- The hub joins a robot's upper arm to its gearmotor and limits the arm's swing.
- Datum: the motor axis and the arm's mid-plane, with x along the level arm and y up.
- Shaft: 12 mm, with a 4 x 4 x 16 key centred on the mid-plane.
- Arm: rectangular tube 30 high, 20 wide, 1.5 wall. It starts at x = 40 and has clearance holes for M5 in its underside at x = 55 and 80.
- Two fixed stop pins, 8 mm in diameter, stand 32 mm from the axis at 76 and 208.5 degrees. They must stop the arm just beyond 10 degrees up and 85 down.
- Side plates stand 14 and 12 mm from the mid-plane.
- Torque: 15 N m peak, reversing several times a second.
- 120 a year.

Reversing torque would hammer a key loose, so the hub has to grip the shaft by friction and use the key only to set the arm's angle. It is milled from 6061-T6, with a 1.5 mm slit cut last from the bore out through the tail. An M6 screw 11 mm behind the axis draws the slit shut; I estimate 30 N m of grip, to be tested.

A tongue of 26.7 x 16.7 mm slides into the tube with 0.15 mm a side and runs 54 mm deep, past both M5 threads. The hub is the same 16.7 mm thick throughout, so one outline makes it, and it clears both side plates.

The tail is 12 mm high and meets the pins at 10.3 degrees up and 85.8 down. At 15 N m the pin pushes with 15 / 0.0304 = 493 N. On one 5.25 mm half of the tail that gives at most 70 MPa.

CAD program (FreeCAD, mm):

```python
"""Arm hub."""

import math
import FreeCAD as App
import Part
from FreeCAD import Vector

FRONT = Vector(0, -1, 0)
BACK = Vector(0, 1, 0)
PITCH = {3: 0.5, 4: 0.7, 5: 0.8, 6: 1, 8: 1.25, 10: 1.5, 16: 2}
CLEAR = {3: 3.4, 4: 4.5, 5: 5.5, 6: 6.6, 8: 9, 10: 11}
SHAFT = 12
KEY_W, KEY_H, KEY_SUNK = 4, 4, 2.5
ARM_W = 20
ARM_H = 30
ARM_WALL = 1.5
ARM_ROOT = 40
ARM_SCREWS = (55, 80)
TONGUE_W, TONGUE_H = ARM_W - 2 * ARM_WALL - 0.3, ARM_H - 2 * ARM_WALL - 0.3
HUB_CLAMP = -11
HUB_SLIT = 1.5


def drill(shape, holes):
    for at, along, d, depth, kind in holes:
        start = at - along * 0.5
        shape = shape.cut(Part.makeCylinder(d / 2, depth + 0.5, start, along))
        if kind == "tap":
            shape = shape.cut(Part.makeCylinder(tap_drill(d) / 2, depth + 0.5 + 2 * PITCH[d], start, along))
    return shape


def tap_drill(d):
    return round(d - PITCH[d] + 0.01, 1)


def block(x0, x1, y0, y1, z0, z1):
    return Part.makeBox(x1 - x0, y1 - y0, z1 - z0, Vector(x0, y0, z0))


def outline(corners, z):
    """A flat face at height z: corners (x, y) or (x, y, radius)."""
    points = [Vector(c[0], c[1], z) for c in corners]
    edges, ends = [], []
    for i, corner in enumerate(corners):
        p = points[i]
        if len(corner) == 2:
            ends.append((p, p, None))
            continue
        radius = corner[2]
        u = (points[i - 1] - p).normalize()
        v = (points[(i + 1) % len(points)] - p).normalize()
        half = u.getAngle(v) / 2
        reach = radius / math.tan(half)
        middle = p + (u + v).normalize() * (radius / math.sin(half) - radius)
        ends.append((p + u * reach, p + v * reach, middle))
    for i, (first, last, middle) in enumerate(ends):
        if middle is not None:
            edges.append(Part.Arc(first, middle, last).toShape())
        edges.append(Part.LineSegment(last, ends[(i + 1) % len(ends)][0]).toShape())
    return Part.Face(Part.Wire(edges))


def keyway_top():
    return SHAFT / 2 - KEY_SUNK + KEY_H + 0.3


# at, along, d, depth, kind: drill, tap (blind) or tap through
ARM_HUB_TAPS = ([(Vector(x, -TONGUE_H / 2, 0), BACK, 5, 13, "tap") for x in ARM_SCREWS]
                + [(Vector(HUB_CLAMP, -ARM_H / 2, 0), BACK, CLEAR[6], ARM_H / 2, "drill"),
                   (Vector(HUB_CLAMP, ARM_H / 2, 0), FRONT, 6, ARM_H / 2, "tap through")])
HUB_TAIL, TONGUE_END = -38, ARM_SCREWS[1] + 14  # the tail meets the stop pins
ARM_HUB_HALF = [(HUB_TAIL, 6, 2), (-19.5, 6, 5.5), (-18.5, ARM_H / 2, 2), (ARM_ROOT - 8, ARM_H / 2),
                (ARM_ROOT - 3, TONGUE_H / 2, 6), (TONGUE_END - 2, TONGUE_H / 2), (TONGUE_END, TONGUE_H / 2 - 1)]
ARM_HUB = ARM_HUB_HALF + [(x, -y, *r) for x, y, *r in ARM_HUB_HALF[::-1]]

hub = outline(ARM_HUB, -TONGUE_W / 2).extrude(Vector(0, 0, TONGUE_W))
hub = hub.cut(Part.makeCylinder(SHAFT / 2, 2 * ARM_W, Vector(0, 0, -ARM_W)))
hub = hub.cut(block(0, keyway_top(), -KEY_W / 2, KEY_W / 2, -ARM_W, ARM_W))
hub = drill(hub, ARM_HUB_TAPS)
hub = hub.cut(block(HUB_TAIL, 0, -HUB_SLIT / 2, HUB_SLIT / 2, -ARM_W, ARM_W))  # an M6 screw draws it shut and grips with 30 N m; the key clocks the arm

result = hub.removeSplitter()
Part.show(result)
```
